An acetal gear would yield if it gripped a motor shaft directly. Make the insert that sits between them.

All heights run from the motor end. The motor shaft is 6.35 mm, with a flat that leaves 5.8 mm across, and reaches 18.6 mm into the part. The gear's seat is 14 mm across and 20 mm deep, with a flat 6 mm from the axis at 180°. Two 4.5 mm holes lead through the gear's hub at 10 mm, at 0° and 90°, and are the only access from outside.

The gear must stay on for good, while the motor must come off in the field with a hand key. The torque reverses constantly and reaches 1.9 N m in a stall. One per unit, 1,700 a year.

Two joints are needed, one permanent and one that a key undoes. A turned sleeve in 303 stainless gives both.

Outside, it is 14.1 mm across and knurled, so it presses into the 14 mm seat and bites. In a stall the surface carries 1,900 / 7.05 = 270 N over almost 900 mm², about 0.3 MPa, which acetal bears easily. The length of 20 mm fills the seat.

Inside, the bore is reamed to 6.35 mm H7, so the gear runs true on the motor shaft. Two M4 threads for set screws lie 10 mm up, at 0° and 90°: one screw bears on the shaft's flat and locks the turn, the other on its round. The wall gives them 3.9 mm of thread.

A flat at 180°, 6 mm from the axis, matches the seat and brings the threads under the hub's holes. The bore at the motor end and the rim at the far end have 0.5 mm lead-ins.

CAD program (build123d, mm):

```python
"""Pinion core. Takes the set screws; its origin is the motor's end. The knurl that drives the plastic is drawn plain"""

from build123d import *

LEAD_IN = 0.5
SET_SCREW = 4
SET_SCREW_ANGLES = (0, 90)  # one on the motor shaft's flat, one on its round
CORE_D = 14.1
CORE_L = 20
CORE_FLAT = 6  # axis to the flat that clocks the core, so that its threads lie under the hub's holes
HUB_SCREW_AT = 10
MOTOR_RIM_D = 25.4
AXLE_D = 6.35
ON_FLOOR = (Align.CENTER, Align.CENTER, Align.MIN)


def circles(part, diameter):
    """The circular edges of that diameter."""
    return part.edges().filter_by(GeomType.CIRCLE).filter_by(lambda e: abs(2 * e.radius - diameter) < 0.001)


def rims(part, diameter, end):
    """The lowest (0) or highest (-1) circular edges of that diameter."""
    return circles(part, diameter).group_by(Axis.Z)[end]


def set_screw_holes(diameter, height=0):
    with Locations(*[Pos(0, 0, height) * Rot(0, 0, angle) * Rot(0, 90, 0) for angle in SET_SCREW_ANGLES]):
        Cylinder(diameter / 2, MOTOR_RIM_D, align=ON_FLOOR, mode=Mode.SUBTRACT)


def core_section(diameter):
    """A round with the flat on -x, opposite the first set screw."""
    with BuildSketch() as section:
        Circle(diameter / 2)
        with Locations((-CORE_FLAT, 0)):
            Rectangle(diameter, diameter, align=(Align.MAX, Align.CENTER), mode=Mode.SUBTRACT)
    return section.sketch


section = core_section(CORE_D + 2 * LEAD_IN)
with BuildPart() as core:
    Cylinder(CORE_D / 2, CORE_L, align=ON_FLOOR)
    Hole(AXLE_D / 2)  # H7 for the NEMA 23 shaft
    chamfer(rims(core, CORE_D, -1) + rims(core, AXLE_D, 0), LEAD_IN)
    extrude(section, amount=CORE_L, mode=Mode.INTERSECT)
    set_screw_holes(SET_SCREW, HUB_SCREW_AT)

result = core.part
```
